A driverless truck drives up to a wall dock to charge. The dock's sprung contacts press on two bars on the truck's side, one for each pole. One bar is to be designed.

- 24 V, 100 A, many dockings a day, for ten years.
- The dock's contact face is 30 mm long and 10 mm high. The truck may stop 40 mm off lengthwise and 6 mm off in height.
- The bar lies on a plastic block of 144 × 100 mm. Its neighbour is the same distance from the block's middle, 55 mm from centre to centre, and at least 20 mm of air must stay between them.
- From behind come two M6 screws, 8 mm to one side of the bar's middle and 36 mm to the other. They reach up to 9.4 mm into the bar. One of them also brings the current, through a brass sleeve of 10 mm outside diameter.
- Nothing may catch the sliding contact.
- 600 a year.

The dock's errors set the face. Lengthwise the contact needs 30 + 2 × 40 = 110 mm, and in height 10 + 2 × 6 = 22 mm. A bar of 124 × 26 mm with fully round ends covers that even at its corners, and 29 mm of air stays to the neighbour.

Copper carries the current with ease: 100 A through 26 × 14 mm is under 0.3 A/mm². The thickness comes from the screws instead. They enter from behind, so the contact slides over an unbroken face. The threads are 11 mm deep, and the holes end flat at 12.5 mm, which leaves 1.5 mm of copper in front. A pointed drill would come closer to the face.

The bar is milled from flat stock, since 600 a year don't ask for a tool of their own. Silver plating keeps the contact resistance low, because silver barely oxidises and its soft tarnish rubs off. The round ends leave no corner in the outline, but that alone isn't enough: with a sharp front edge, a contact that has sprung out 3 mm past the face runs square against the bar's end and catches. So the face has a slope at each end, 6 mm long and 4 mm deep, and all its front edges are rounded by 0.4 mm. The 112 mm between the slopes still cover the contact's 110 mm, even at the corners. The slopes lift a contact that springs out up to 3 mm past the face, and the dock must hold its contacts to that.

The part in CadQuery (millimetres):

```python
"""Contact bar."""

import cadquery as cq

CONTACT_BAR = (124, 26, 14)
CONTACT_STUDS = (-8, 36)
BAR_THREAD = 11
RUN_ON = (6, 4)  # length and depth of the slope at each end of the face
EDGE_R = 0.4

w, h, t = CONTACT_BAR
run, drop = RUN_ON
studs = [(u, 0) for u in CONTACT_STUDS]

bar = cq.Workplane("XY").slot2D(w, h).extrude(t)
for s in (-1, 1):  # the slopes lift a contact that slides on from an end; the cutter reaches past the bar
    slope = (
        cq.Workplane("XZ")
        .polyline([(s * (w / 2 - 2 * run), t + drop), (s * (w / 2 + run), t - 2 * drop), (s * (w / 2 + run), t + drop)])
        .close()
        .extrude(h, both=True)
    )
    bar = bar.cut(slope)
bar = bar.edges().filter(lambda e: e.Center().z > t - drop - 1).fillet(EDGE_R)  # all front edges

bar = bar.cut(cq.Workplane("XY").pushPoints(studs).circle(6 / 2).extrude(BAR_THREAD))
bar = bar.cut(cq.Workplane("XY").pushPoints(studs).circle(5 / 2).extrude(BAR_THREAD + 1.5))  # flat-bottomed

result = bar
```
